- Holds two vacuum ejector cartridges inside a gripper's vacuum chamber and feeds them 6 bar air.
- Datum: the end cap's inner face, z inward; x and y from midway between the cartridge axes, which lie at x ±23.5.
- Cartridge: M22 × 1.5 to z 8, then Ø19; nose Ø16.9 from z 98 to 114, with an O-ring at 107 and air entering its end. Suction ports at z 38, 66 and 90 need free access to the chamber. It is screwed in and out through the cap.
- Cap: M3 screws at x ±40, y 8; 3 mm dowels at x ±41, y −3.5; air arrives at x 0, y 3 inside a 14 × 1.5 O-ring.
- Room: x ±53.5, y −8.5 to 15.5, z to 250. Between x 9 and 35 on each side it is free down to y −17.5. Valves open upward at y −8.5 and must not be blocked.
- 500 a year.

Thread and nozzle seat lie 100 mm apart and must line up, or the O-ring tears. Both are therefore cut from one end while the bar is solid, and only then are the windows milled. The stock is 88.9 × 25.4 mm flat bar in 6061-T6, 128 mm long.

The bar is too deep to clear the valves, so its underside is cut back to y −7, which leaves them 1.5 mm. A 21 mm keel stays under both ends of each cartridge, in the free channels, and keeps 1.7 mm of metal below the M22 thread.

Windows 24 mm wide from z 16 to 100 open all three suction ports above and below.

Air runs down a 12.5 mm feed to the far end. A cross hole from one side meets the feed and both nozzles, and its mouth takes a G1/8 plug. The seat is Ø17, with a spherical lead-in for the O-ring. It pushes the cartridge out with 227 × 0.6 = 136 N, which the M22 thread holds.

The part in CadQuery (millimetres):

```python
"""Ejector housing. Holds two cartridges with their exhausts toward the supply cap."""

import math
import cadquery as cq

M3 = (3, 0.5, 2.5)
M22 = (22, 1.5, 20.5)
G18 = (9.728, 0.907, 8.8)  # ISO 228 G1/8
DRILL_ANGLE = 140
BREAK = 0.3
M3_TAP_DEPTH = 8
M3_DRILL_DEPTH = 10
DOWEL_SEAT = 5
DOWEL_SEAT_D, DOWEL_DRILL_D, DOWEL_DRILL_DEPTH = 2.98, 2.8, 7
EJECTOR_W, EJECTOR_H, EJECTOR_L = 88.9, 25.4, 128  # flat bar 3 1/2 x 1 inch
JET_X = 23.5
KEEL_W, KEEL_H = 21, 5.7  # a keel under each cartridge; the rest stands 1.5 clear of the valves
WINDOW_W, WINDOW_FROM, WINDOW_TO, WINDOW_R = 24, 16, 100, 8  # lays all three stages open to the vacuum chamber
HOLDER_TAP_DEPTH, NOSE_SEAT_D, NOSE_DRILL_D, NOSE_SEAT_Z = 13, 17, 16.5, (102, 115)
LEAD_BALL_D = 19.05  # its flank leads the nozzle's O-ring into the seat
FEED_D, FEED_Y, FEED_DEPTH = 12.5, 3, 121  # takes the air to the inner end
CROSS_Y, CROSS_Z, CROSS_DEPTH, CROSS_TAP_DEPTH = 1.5, 119.5, 64, 8  # from one side through the feed to both nozzles
EJECTOR_SCREW_X, EJECTOR_SCREW_Y, EJECTOR_DOWEL_X, EJECTOR_DOWEL_Y = 40, 8, 41, -3.5  # they fit one way up only
LEAD_BALL_Z = NOSE_SEAT_Z[0] - math.sqrt(LEAD_BALL_D**2 - NOSE_SEAT_D**2) / 2
JETS = [(s * JET_X, 0) for s in (-1, 1)]
EJECTOR_SCREWS = [(s * EJECTOR_SCREW_X, EJECTOR_SCREW_Y) for s in (-1, 1)]
EJECTOR_DOWELS = [(s * EJECTOR_DOWEL_X, EJECTOR_DOWEL_Y) for s in (-1, 1)]
WINDOWS = [(x, (WINDOW_FROM + WINDOW_TO) / 2) for x, _ in JETS]


def tan(degrees):
    return math.tan(math.radians(degrees))


def bore(*steps, mouth=0):
    """A hole up from z = 0 in steps (diameter, depth), with a chamfer at its mouth and the drill's point at its end."""
    outline, top = [(0, 0)] + [(steps[0][0] / 2 + mouth, 0)] * bool(mouth), mouth
    for d, depth in steps:
        outline += [(d / 2, top), (d / 2, depth)]
        top = depth
    outline.append((0, top + steps[-1][0] / 2 / tan(DRILL_ANGLE / 2)))
    return cq.Workplane("XZ").polyline(outline).close().revolve(360, (0, 0), (0, 1))


def placed(hole, points, plane=cq.Plane.XY()):
    """The hole at each point of a plane whose normal looks into the piece."""
    return cq.Workplane(plane).pushPoints(points).eachpoint(lambda loc: hole.val().moved(loc), True)


def m3_hole():
    return bore((M3[0], M3_TAP_DEPTH), (M3[2], M3_DRILL_DEPTH))


def dowel_seat():
    return bore((DOWEL_SEAT_D, DOWEL_SEAT), (DOWEL_DRILL_D, DOWEL_DRILL_DEPTH), mouth=BREAK)


housing = (
    cq.Workplane("XY")
    .moveTo(0, KEEL_H / 2)
    .rect(EJECTOR_W, EJECTOR_H - KEEL_H)
    .extrude(EJECTOR_L)
    .union(cq.Workplane("XY").pushPoints(JETS).rect(KEEL_W, EJECTOR_H).extrude(EJECTOR_L))
)

# Thread and nozzle seat of each cartridge, in line and cut from one end
housing = (
    housing
    .cut(placed(bore((M22[0], HOLDER_TAP_DEPTH), (M22[2], WINDOW_TO), mouth=BREAK), JETS))
    .cut(placed(bore((NOSE_SEAT_D, NOSE_SEAT_Z[1]), (NOSE_DRILL_D, FEED_DEPTH)), JETS))
    .cut(cq.Workplane("XY", origin=(0, 0, LEAD_BALL_Z)).pushPoints(JETS).sphere(LEAD_BALL_D / 2))
)

windows = (
    cq.Workplane("XZ", origin=(0, EJECTOR_H / 2, 0))
    .pushPoints(WINDOWS)
    .rect(WINDOW_W, WINDOW_TO - WINDOW_FROM)
    .extrude(EJECTOR_H)
    .edges("|Y")
    .fillet(WINDOW_R)
)
housing = housing.cut(windows)

# Feed, and the cross hole with its G1/8 plug
side = cq.Plane.named("ZY", origin=(EJECTOR_W / 2, 0, 0))
housing = (
    housing
    .cut(placed(bore((FEED_D, FEED_DEPTH)), [(0, FEED_Y)]))
    .cut(placed(bore((G18[0], CROSS_TAP_DEPTH), (G18[2], CROSS_DEPTH), mouth=BREAK), [(CROSS_Z, CROSS_Y)], side))
    .cut(placed(m3_hole(), EJECTOR_SCREWS))
    .cut(placed(dowel_seat(), EJECTOR_DOWELS))
)

result = housing
```
